In a robot's shoulder an actuator pushes a pin, and two links carry the push on to the arm. A pair of rockers guides that pin on an arc. Design the rocker; both are alike.

- Datum: the axis of the rockers' hub.
- Hub: steel, with a 30.06 mm journal 10 mm long, on which the rocker is pressed.
- Guided pin: 182 mm from the hub's axis, in a lined bush 23 mm outside and 10 mm long, pressed into the rocker.
- Actuator and links both act on that pin, so each rocker is only pulled or pushed along its length: 9 kN at peak.
- Room across: 12 mm between the actuator's eye and the link, including a 1 mm shim on each side.
- Outdoors; 40 a year.

The load runs straight from hole to hole and never bends the piece. A flat bar with two eyes is enough, laser cut from 10 mm plate of 42CrMo4. Ten millimetres matches the bush and the journal and leaves room for both shims.

The eyes have radii of 22 mm at the hub and 18 mm at the pin, joined by straight flanks. The weakest section is beside the bush: (36 − 23) × 10 = 130 mm², so 9,000 / 130 = 69 MPa.

A laser edge isn't accurate enough for press fits. Both holes, 30 and 23 mm, are finished on the mill in one setting, which also holds the 182 mm between them alike on both rockers. Half-millimetre lead-ins help the hub and bush to start straight.

CAD program (OpenSCAD, mm):

```openscad
// Shoulder rocker.

$fn = 96;

LEAD_IN = 0.5;
ROCKER_L = 182;
ROCKER_T = 10;
eps = 0.01;

// A reamed or bored hole with a lead-in, through a plate of thickness t.
module seat(d, t) {
    translate([0, 0, -eps])
        cylinder(h = t + 2 * eps, d = d);
    translate([0, 0, t - 2 * LEAD_IN])
        cylinder(h = 2 * LEAD_IN + eps, r1 = d / 2 - LEAD_IN, r2 = d / 2 + LEAD_IN + eps);
}

module shoulder_rocker() {
    difference() {
        linear_extrude(ROCKER_T)
            hull() {
                circle(r = 22);
                translate([ROCKER_L, 0])
                    circle(r = 18);
            }
        seat(30, ROCKER_T);
        translate([ROCKER_L, 0, 0])
            seat(23, ROCKER_T);
    }
}

shoulder_rocker();
```
